This shaft takes the drive out of both sides of the robot's motor box. We need 50,000 a year. Positions are along its axis from the box's middle, in mm.

It is driven 5:1 by an acetal pinion: 8 teeth, module 0.6, 20°, profile shift +0.4, on an axis 14.35 away, from -12 to -5. A wheel 16.6 across turns on that same axis from 9 to 12. Fixed plates face each other at -12.2 and 19.2, with holes of 9.9 and 9.7 for the shaft, and must locate it endways. Bearings of 9.7 bore lie at 21.6 to 25 on both sides, and fixed rods stand at ±25. A cross-shaped axle (7.2 across, 2.0 webs) is pushed into each end by hand, as far as ±18.5.

It turns at 23 rpm with 85 mN·m, greased inside the box. A child forcing a leg can put 500 mN·m on one end.

Gear, shaft and sockets are one PA6 moulding, so no joint between them has to carry the torque, and nylon runs well on the acetal pinion.

The wheel has 40 teeth with a shift of -0.4 to match the pinion. They flare to 1.3 at the root, so they are weakest where the flare starts, 1.0 thick and 1.08 below the tip: 500 N·mm at 12.36 radius is 40 N, and 40 × 1.08 / (5.5 × 1.0² / 6) = 47 MPa. Moist PA6 yields at about 45 MPa, so the skin of a tooth just yields when a leg is forced; the whole section gives way only at 1.5 × 45 = 67 MPa, so the tooth holds, but with little to spare.

The journals are 9.5. Even taken as a tube bored to 7.6, an end sees 500 / 99 = 5 MPa. The shaft is 49.2 long and stays clear of the rods at both ends. A rim that stands 0.3 proud of the teeth and an 11 mm collar run on the two plates, with 0.2 play each.

Each socket narrows until it grips the axle's tips by 0.1, while the webs slide. A smaller cross-shaped core hollows the middle, which keeps the walls even and leaves a step as the socket's floor.

The part in build123d (millimetres):

```python
"""Output shaft. Along Z about its middle: the last gear and a collar on a hollow cross shaft, with an axle socket at each end."""

from math import acos, cos, dist, pi, radians, sin, tan
from build123d import *

LEAD = 0.3  # lead-in chamfer
DRAFT = 0.5
SLOPE = tan(radians(DRAFT))
FIT_SLOPE = tan(radians(0.75))
PLAY = 0.2  # running clearance
AXLE_SPAN, AXLE_WEB = 7.2, 2
AXLE_SOCKET_GRIP = 0.1
DRIVE_SOCKET_DEPTH = 6.5
PRESSURE_ANGLE = 20
BACKLASH = 0.2  # in modules
BOX_WIDTH = 50
RIB = 1.2
COARSE = 0.6
OUTPUT_TEETH = 40
SHIFT = 0.4
OUTPUT_FACE = 5.5
OUTPUT_WEB = 2
OUTPUT_RIM = 18.6
OUTPUT_FOOT = 1.3  # the wheel's teeth flare to this at the root, for the torque of a forced leg
INNER_PLATE_FACE = -12.2
OUTER_PLATE_FACE = 19.2
OUTPUT_JOURNAL, OUTPUT_COLLAR, OUTPUT_COLLAR_WIDTH = 9.5, 11, 1.6
OUTPUT_CORE_SPAN, OUTPUT_CORE_WEB = 6.4, 1.7  # the cross that hollows the shaft between its sockets
OUTPUT_END = BOX_WIDTH / 2 - 2 * PLAY  # short of the fixed rods, wherever the shaft floats


def polar(radius, angle):
    return radius * cos(angle), radius * sin(angle)


OUTPUT_X = INNER_PLATE_FACE + PLAY + LEAD
OUTPUT_COLLAR_X = OUTER_PLATE_FACE - PLAY - OUTPUT_COLLAR_WIDTH
LEFT, RIGHT = 1, -1
SIDES = (LEFT, RIGHT)
LOW = (Align.CENTER, Align.CENTER, Align.MIN)


def facing(origin, direction):
    """A work plane at origin whose normal is direction."""
    return Plane(origin, z_dir=direction)


def turned(points):
    """A solid of revolution about Z from (radius, z) corners."""
    with BuildPart() as solid:
        with BuildSketch(Plane.XZ):
            Polygon(*points, align=None)
        revolve(axis=Axis.Z)
    return solid.part


def drafted(sketch, height, draft=DRAFT):
    """A sketch on XY, drawn up by height with the mould's draft."""
    with BuildPart() as solid:
        extrude(sketch.faces(), height, dir=(0, 0, 1), taper=draft)
    return solid.part


def cross(span, web):
    with BuildSketch() as section:
        Rectangle(span, web)
        Rectangle(web, span)
    return section.sketch


def axle_socket(depth, grip=AXLE_SOCKET_GRIP):
    """The room of a hole under a face whose normal is +Z. It narrows until it grips a cross axle by its round tips; the webs slide."""
    wider = 2 * SLOPE * depth
    return drafted(cross(AXLE_SPAN - grip + wider, AXLE_WEB + PLAY / 2 + wider), depth).mirror(Plane.XY)


def flank(module, teeth, shift, addendum):
    """Radius and half angle of an involute tooth at its root, where the involute starts, a third of the way up from there, and at its tip."""
    pitch = module * teeth / 2
    base = pitch * cos(radians(PRESSURE_ANGLE))
    root, tip = pitch - module * (1.25 - shift), pitch + module * (addendum + shift)
    start = max(base, root)

    def involute(radius):
        angle = acos(min(base / radius, 1))
        return tan(angle) - angle

    half = (pi / 2 + 2 * shift * tan(radians(PRESSURE_ANGLE)) - BACKLASH / 2) / teeth + involute(pitch)
    return [(root, half - involute(start))] + [(r, half - involute(r)) for r in (start, (2 * start + tip) / 3, tip)]


def gear_outline(module, teeth, shift=0.0, phase=0.0, foot=None, addendum=1.0):
    """Teeth round the origin, one of them phase pitches from +X. foot: (radius, half angle) to which the flanks run on inward."""
    low, start, middle, tip = flank(module, teeth, shift, addendum)
    low = foot or low
    step, edges = 2 * pi / teeth, []
    for k in range(teeth):
        at = (k + phase) * step
        for side in (-1, 1):
            a, b, c, d = [polar(r, at + side * angle) for r, angle in (low, start, middle, tip)]
            edges += [Edge.make_three_point_arc(b, c, d)] + ([Edge.make_line(a, b)] if dist(a, b) > 1e-3 else [])
        edges.append(Edge.make_line(polar(tip[0], at - tip[1]), polar(tip[0], at + tip[1])))
        edges.append(Edge.make_line(polar(low[0], at + low[1]), polar(low[0], at + step - low[1])))
    with BuildSketch() as outline:
        make_face(edges)
    return outline.sketch


journal, floor, web = OUTPUT_JOURNAL / 2, BOX_WIDTH / 2 - DRIVE_SOCKET_DEPTH, OUTPUT_X + OUTPUT_FACE - OUTPUT_WEB
nose, rim, thrust = [(journal, OUTPUT_END - PLAY), (journal - PLAY, OUTPUT_END), (0, OUTPUT_END)], OUTPUT_RIM / 2, OUTPUT_X - LEAD
root = COARSE * (OUTPUT_TEETH / 2 - 1.25 - SHIFT)
teeth = gear_outline(COARSE, OUTPUT_TEETH, -SHIFT, foot=(root, OUTPUT_FOOT / 2 / root))
with BuildPart() as shaft:
    extrude(Plane.XY.offset(OUTPUT_X) * teeth, OUTPUT_FACE, dir=(0, 0, 1))
    with Locations((0, 0, thrust)):  # the rim stands proud of the teeth and runs on the inner plate
        Cylinder(rim + RIB, LEAD, align=LOW)
        Cone(rim, rim - FIT_SLOPE * (web - thrust), web - thrust, align=LOW, mode=Mode.SUBTRACT)
    add(turned([(r, -z) for r, z in reversed(nose)] + [(journal + SLOPE * (OUTPUT_END + web), web), (journal, web)] + nose))
    with Locations((0, 0, OUTPUT_COLLAR_X)):
        Cylinder(OUTPUT_COLLAR / 2, OUTPUT_COLLAR_WIDTH, align=LOW)
    with Locations(*[facing((0, 0, way * OUTPUT_END), (0, 0, way)) for way in SIDES]):
        add(axle_socket(OUTPUT_END - floor), mode=Mode.SUBTRACT)
    with Locations(*[facing((0, 0, way * floor), (0, 0, -way)) for way in SIDES]):
        add(drafted(cross(OUTPUT_CORE_SPAN, OUTPUT_CORE_WEB), floor), mode=Mode.SUBTRACT)

result = shaft.part
```
